On top of a ball launcher's mast a housing holds the bearings and gears that sweep the head; this part closes it and carries the warm 0.45 N m motor. From the sweep axis (x forward, y sideways) and up from the housing's rim, in mm: the rim's 2.5 mm wall follows corners 44/±52.4 (radius 43) and −111/±25.1 (radius 13); a 65×7 bearing lies on the axis with its top at 0; an idler gear at x −51 ends at −12 and its 7.5 mm post at −5; the motor's plate sits at x −75, height 10, with screws at ±16/±28 and 4.1 mm holes at 0/±28 about the motor, whose pinion is 20 mm across and whose 4 mm lead comes up out of the housing at x −102.5, y 0. Screws rise from the housing at −48/±24.5 and −99/±14, height −8, and a motor cover (x −134 to −43.5, y ±37, bottom at 18) is held at −119/±23, height 42, while the turning neck sweeps radius 41 above height 7; 4,000 a year.

One ABS moulding does the work of lid, bearing holder and motor tray. The lid itself is 3 mm thick and has a lip inside the housing's wall.

The bearing sits in a ring with 16 crush ribs, which grip it without a machined bore. A 61 mm opening above leaves a 2 mm ledge as its shoulder. A socket takes the top of the idler's post, so the gear load does not bend a free end.

The motor must not heat the plastic. Its plate stands on four posts, 7 mm above the lid. Three slots of 2.5 × 28 mm behind the housing let cool air in under it. Two pegs set the plate's place and with it the pinion's mesh; one is relieved so that it only stops rotation.

A rim up to height 18 carries the motor cover and ends at x −41.6, just outside the neck's sweep. Two hollow posts take the cover's screws from below, out of sight.

The part in FreeCAD (millimetres):

```python
"""Pan lid. The housing's rim, the brief's height 0, lies at Z = 838 here; X and Y start from the sweep axis."""

from math import radians, tan

import FreeCAD as App
import Part
from FreeCAD import Vector

WALL, DRAFT, FINE_DRAFT = 2.5, 1.0, 0.6
SMALL_PILOT, SMALL_CLEAR, SMALL_BOSS, SMALL_WELL = 2.3, 3.4, 6.0, 6.2  # for 2.9 tapping screws
WELL_SEAT = 3
MODULE = 1
PINION_TEETH = 18
PEG_D = 4
HOUSING_TOP = 838
HOUSING = [(44, -52.4, 43), (44, 52.4, 43), (-111, 25.1, 13), (-111, -25.1, 13)]
LID_TOP, TRAY_TOP, TRAY = 841, 856, (-135, -41.6, 38)  # rear, front, half width
LID_APRON = (-100, 828)  # round the housing's rear end: its front and its lower edge
LID_SCREWS, LID_SEAT = [(-48, -24.5), (-48, 24.5), (-99, -14), (-99, 14)], 830
TRAY_SCREWS, TRAY_SEAT = [(-119, -23), (-119, 23)], 880
BEARING = (50, 65, 7)
UPPER_BEARING = HOUSING_TOP - BEARING[2]
PAN_TEETH = 72
IDLER_TEETH = 30
PAN_GEAR_Z = 818
PAN_GEAR_WIDE = 8
IDLER_X = -MODULE * (PAN_TEETH + IDLER_TEETH) / 2
STEPPER_X = IDLER_X - MODULE * (IDLER_TEETH + PINION_TEETH) / 2
STEPPER_SEAT = 848
STEPPER_POSTS = [(STEPPER_X + x, y) for x in (-16, 16) for y in (-28, 28)]
STEPPER_PEGS = [(STEPPER_X, -28), (STEPPER_X, 28)]
IDLER_AXLE = 8


def lean_over(length, lean=DRAFT):
    return length * tan(radians(lean))


def outline(corners, z, inset=0.0):
    """A wire at z round anticlockwise corners of (x, y, corner radius), drawn in by inset."""
    points = [Vector(x, y, z) for x, y, radius in corners]
    turns = []
    for i, point in enumerate(points):
        radius = corners[i][2]
        before = point - points[i - 1]
        after = points[(i + 1) % len(points)] - point
        # Inward normals of the two sides that meet here
        n1 = Vector(-before.y, before.x, 0).normalize()
        n2 = Vector(-after.y, after.x, 0).normalize()
        inward = (n1 + n2) * (1 / (1 + n1.dot(n2)))
        if radius:
            centre, r = point + inward * radius, radius - inset
            middle = (n1 + n2).normalize()
            turns.append((centre - n1 * r, centre - middle * r, centre - n2 * r))
        else:
            turns.append((point + inward * inset,))
    edges = []
    for i, turn in enumerate(turns):
        edges.append(Part.LineSegment(turns[i - 1][-1], turn[0]).toShape())
        if len(turn) == 3:
            edges.append(Part.Arc(*turn).toShape())
    return Part.Wire(edges)


def rect(x0, x1, y0, y1, radius=0.0):
    return [(x0, y0, radius), (x1, y0, radius), (x1, y1, radius), (x0, y1, radius)]


def pad(size, radius=0.0, centre=(0, 0)):
    (x, y), w, h = centre, size[0] / 2, size[1] / 2
    return rect(x - w, x + w, y - h, y + h, radius)


def block(corners, root, tip, lean=DRAFT, inset=0.0):
    """An outline carried from root to tip, its walls leaning in by lean."""
    foot = outline(corners, root, inset)
    if not lean:
        return Part.Face(foot).extrude(Vector(0, 0, tip - root))
    head = outline(corners, tip, inset + lean_over(abs(tip - root), lean))
    return Part.makeLoft([foot, head], True, True)


def posts(points, d, root, tip, lean=FINE_DRAFT):
    """Drafted round bosses, d across at the tip."""
    high, way = abs(tip - root), Vector(0, 0, tip - root)
    if lean:
        return [Part.makeCone(d / 2 + lean_over(high, lean), d / 2, high, Vector(x, y, root), way) for x, y in points]
    return [Part.makeCylinder(d / 2, high, Vector(x, y, root), way) for x, y in points]


def wells(points, d, mouth, floor, lean=FINE_DRAFT):
    """Drafted round holes, d across at the floor."""
    return posts(points, d, mouth, floor, lean)


def holes(points, d, start, end):
    return posts(points, d, start, end, 0)


def pilots(points, d, mouth, floor):
    """Drafted holes for tapping screws, d across half way down."""
    return wells(points, d - lean_over(abs(floor - mouth), FINE_DRAFT), mouth, floor)


CENTRE = [(0, 0)]


def bearing_seat(floor, mouth):
    """A drafted ring whose straight crush ribs grip a bearing."""
    outside, way = BEARING[1], 1 if mouth > floor else -1
    ring = posts(CENTRE, outside + 5.4, floor, mouth)[0]
    ring = ring.cut(wells(CENTRE, outside + 0.5, mouth, floor))
    rib = block(pad((1.4, 2.4), centre=(outside / 2 + 0.3, 0)), floor, mouth, FINE_DRAFT)
    ring = ring.fuse([rib.rotated(Vector(0, 0, 0), Vector(0, 0, 1), i * 360 / 16) for i in range(16)])
    ring = ring.cut(holes(CENTRE, outside - 0.08, mouth, floor))
    return ring.cut(wells(CENTRE, outside - 0.08, mouth, mouth - 0.5 * way, 30))


LID_LEAD_HOLE, AIR_INLET, AIR_INLET_X = (-102.5, 0), (2.5, 28), -124

rear, front, half = TRAY
outside, idler, gear_top = BEARING[1], [(IDLER_X, 0)], PAN_GEAR_Z + PAN_GEAR_WIDE + 0.2

lid = block(HOUSING, HOUSING_TOP, LID_TOP)
lid = lid.fuse(block(rect(rear, front, -half, half, 5), HOUSING_TOP, TRAY_TOP))
lid = lid.cut(block(rect(rear + WALL, front - WALL, WALL - half, half - WALL, 2.5), TRAY_TOP, LID_TOP))

apron = block(HOUSING, HOUSING_TOP, LID_APRON[1], inset=-WALL - 0.2)
apron = apron.cut(block(HOUSING, HOUSING_TOP, LID_APRON[1], -DRAFT, inset=-0.2))
apron = apron.common(block(rect(rear, LID_APRON[0], -half, half), HOUSING_TOP, LID_APRON[1]))
lid = lid.fuse(apron)

# A lip in the housing, the upper bearing's seat and a socket for the top of the idler's axle
lip = block(HOUSING, HOUSING_TOP, HOUSING_TOP - 2.5, inset=WALL + 0.2)
lip = lip.cut(block(HOUSING, HOUSING_TOP - 2.5, HOUSING_TOP, inset=WALL + 1.8))
lid = lid.fuse(lip)
lid = lid.fuse(bearing_seat(HOUSING_TOP, UPPER_BEARING - 0.5))
lid = lid.cut(holes(CENTRE, outside - 4, HOUSING_TOP, LID_TOP))
lid = lid.fuse(posts(idler, IDLER_AXLE + 3.4, HOUSING_TOP, gear_top))
lid = lid.cut(wells(idler, IDLER_AXLE - 0.45, gear_top, HOUSING_TOP))
lid = lid.cut(wells(idler, IDLER_AXLE - 0.25, gear_top, gear_top + 0.6, 45))

# Posts and pegs for the stepper's plate, ways for its pinion, its lead and its cooling air, and screw bosses
lid = lid.fuse(posts(STEPPER_POSTS, SMALL_BOSS, LID_TOP, STEPPER_SEAT))
lid = lid.cut(pilots(STEPPER_POSTS, SMALL_PILOT, STEPPER_SEAT, HOUSING_TOP + 1.6))
lid = lid.fuse(posts(STEPPER_PEGS, PEG_D, LID_TOP, STEPPER_SEAT))
lid = lid.cut(holes([(STEPPER_X, 0)], MODULE * PINION_TEETH + 6, HOUSING_TOP, LID_TOP))
lid = lid.cut(block(pad((7, 13), 2, LID_LEAD_HOLE), HOUSING_TOP, LID_TOP, 0))
for i in (-1, 0, 1):
    slot = pad(AIR_INLET, 1, (AIR_INLET_X + i * 2 * AIR_INLET[0], 0))
    lid = lid.cut(block(slot, HOUSING_TOP, LID_TOP, 0))
lid = lid.fuse(posts(LID_SCREWS, SMALL_BOSS, HOUSING_TOP, LID_SEAT))
lid = lid.cut(pilots(LID_SCREWS, SMALL_PILOT, LID_SEAT, LID_TOP))
lid = lid.fuse(posts(TRAY_SCREWS, SMALL_WELL + 3.6, LID_TOP, TRAY_SEAT))
lid = lid.cut(wells(TRAY_SCREWS, SMALL_WELL, HOUSING_TOP, TRAY_SEAT - WELL_SEAT))
lid = lid.cut(holes(TRAY_SCREWS, SMALL_CLEAR, TRAY_SEAT - WELL_SEAT, TRAY_SEAT))

result = lid.removeSplitter()
Part.show(result)
```
